Cables, some of them at 380 V, and air hoses pass between two robot pedestals whose facing walls are 2,373 mm apart, and this duct must carry them off the floor and into both pedestals. Each wall is 12 mm thick and has a window 190 mm wide, from 135 to 300 mm above the floor, through which the duct is pushed in lengthwise; from the first wall's face as datum, two steel supports 80 mm long stand at 219 and 2,159 mm, with their tops 140 mm up. The duct is welded to both, and the second has an earth lead. Two cables with connectors that need 150 x 95 mm of clear passage must leave upward 429 mm from the datum, a person may step on the duct with 1 kN, and ten are needed a year.

The duct has to slide in through the windows, so it is a plain straight tube with nothing standing out. I take closed steel trunking, 170 x 125 mm with a 2 mm wall. On its supports it passes each window with 10 mm at the sides, 5 mm below and 35 mm above.

At 2,540 mm it reaches 81 and 86 mm past the two wall faces, so the cables leave it inside the pedestals and never touch the windows' edges.

One opening of 160 x 104 mm is cut in the top, 510 mm from the first end. With a 4 mm edge strip it leaves 152 x 96 mm, enough for the connectors. It leaves 33 mm of the top on each side.

The supports are 1,940 mm apart. A 1 kN step midway gives 485 N m on 50,600 mm³, or 10 MPa. The 2 mm top itself bends more. A sole 100 mm wide and 250 mm long on the middle of its 166 mm span, taken as free at the edges, gives 29 N m on 167 mm³, or 174 MPa. Beside the opening, the same sole can stand on one 33 mm strip alone. With its middle over the strip's edge, 160 of its 250 mm lie along the opening, and their 640 N gives 19.8 N m on 107 mm³, or 186 MPa. Mild steel yields at 235 MPa, so both hold. Both ends are sawn square and deburred, the opening is milled on the router, and the duct is painted, except where it meets the supports. Once in place it is welded to both, which holds it and bonds it to the earth lead.

The cables also run over the duct's two ends, and would chafe on their bare 2 mm edges. So each end gets 580 mm of the same edge strip, its inner leg notched at the four corners. The strip stands out 2 mm all round and would catch on the supports, so it goes on after the duct is pushed in and welded, by hand through the windows in the pedestals' sides, and before the cables are drawn through. It leaves 162 x 117 mm inside, enough for the connectors.

The part in CadQuery (millimetres):

```python
"""Link duct. x runs along it from its first end, which lies 81 mm before the first wall's face; z = 0 is its mid height, 202.5 mm above the floor."""

import cadquery as cq

LINK_DUCT, DUCT_WALL = (170, 125), 2
START_Y = 2600
LINK_EXIT_Y = 3080
DUCT_WINDOW = (160, 104)
WINDOW_R = 10

(w, h), length = LINK_DUCT, 2540

bore = (
    cq.Workplane("YZ")
    .rect(w - 2 * DUCT_WALL, h - 2 * DUCT_WALL)
    .extrude(length)
    .edges("|X")
    .fillet(DUCT_WALL)
)

# a milled opening in a wall
window = (
    cq.Workplane("XY", origin=(LINK_EXIT_Y + 30 - START_Y, 0, h / 2))
    .rect(*DUCT_WINDOW)
    .extrude(-DUCT_WALL)
    .edges("|Z")
    .fillet(WINDOW_R)
)

# both ends get an edge strip once the duct is welded in place
result = (
    cq.Workplane("YZ")
    .rect(w, h)
    .extrude(length)
    .edges("|X")
    .fillet(2 * DUCT_WALL)
    .cut(bore)
    .cut(window)
)
```
